A micromirror chip in a projector gives off about 5 W through its back, which can only be reached from below, through a 20 x 14 mm window in its 1.6 mm circuit board; the chip's back is level with the board's top, and a thermal pad 0.5 thick and 16 x 10 lies against it. Four M3 screws at (±28, ±22) from the chip's centre, in sleeves 4.5 mm across, carry springs of 6.5 mm that press this part upward, so that it must slide freely on them and follow the chip. Air comes from a flat-lying fan, 120 mm square, with its middle 120 mm away along x and its top 47 mm below this part's fins. It blows upward, and only what the projector's housing turns aside reaches this part, along x. 300 are made a year.

The chip must feel the springs and nothing else, so only a stud touches the pad. It is 18 x 12, with 1 mm of room all round in the board's window, and 3 high. That keeps the 68 x 56 base 1.9 mm below the board and away from its solder.

The holes are 4.8 for sleeves of 4.5. The sink can slide and tilt slightly until the pad is evenly loaded.

Five fins, 2.5 thick and 19 deep, run along x, as the turned air does. They and the base between them offer about 0.015 m²; at 15 W/m²K, 5 W raises them 5 / (0.015 x 15) = 22 K, an estimate to be tested in the machine, since it rests on the turned air: in still air, at about 5 W/m²K, it would be 67 K. The gaps are 5 mm, so a long-series 5 mm end mill, with flutes of 24 mm, reaches the bottom; the standard length, with 13 mm, does not. The outer fins stop 2.5 mm short of the springs. It is 6061, milled in one piece, so no joint adds resistance between stud and fins.

The part in FreeCAD (millimetres):

```python
"""Chip heat sink. Its stud reaches through the chip's board; the face under the board is z = 0."""

import FreeCAD as App
import Part
from FreeCAD import Vector

DOWN = Vector(0, 0, -1)
SIDES = (-1, 1)


def four(a, b, at=(0, 0)):
    """The corners of a rectangle a x b."""
    return [(at[0] + s * a / 2, at[1] + t * b / 2) for t in SIDES for s in SIDES]


CHIP_SCREWS = four(56, 44)
CHIP_STUD = 3
CHIP_BASE = 6
CHIP_FIN = 19
SLEEVE_HOLE = 4.8
FIN_T, FIN_PITCH = 2.5, 7.5


def block(x0, x1, y0, y1, z0, z1):
    return Part.makeBox(x1 - x0, y1 - y0, z1 - z0, Vector(x0, y0, z0))


def upright_edges(box):
    return [e for e in box.Edges if e.BoundBox.ZLength > 1]


base = block(-34, 34, -28, 28, -CHIP_BASE, 0)
base = base.makeChamfer(2, upright_edges(base))

stud = block(-9, 9, -6, 6, 0, CHIP_STUD)
stud = stud.makeFillet(1, upright_edges(stud))

fins = []
for i in range(-2, 3):
    y = i * FIN_PITCH
    fins.append(block(-34, 34, y - FIN_T / 2, y + FIN_T / 2, -CHIP_BASE - CHIP_FIN, -CHIP_BASE))

sink = base.multiFuse([stud] + fins).removeSplitter()
for x, y in CHIP_SCREWS:
    sink = sink.cut(Part.makeCylinder(SLEEVE_HOLE / 2, CHIP_BASE, Vector(x, y, 0), DOWN))

result = sink
Part.show(result)
```
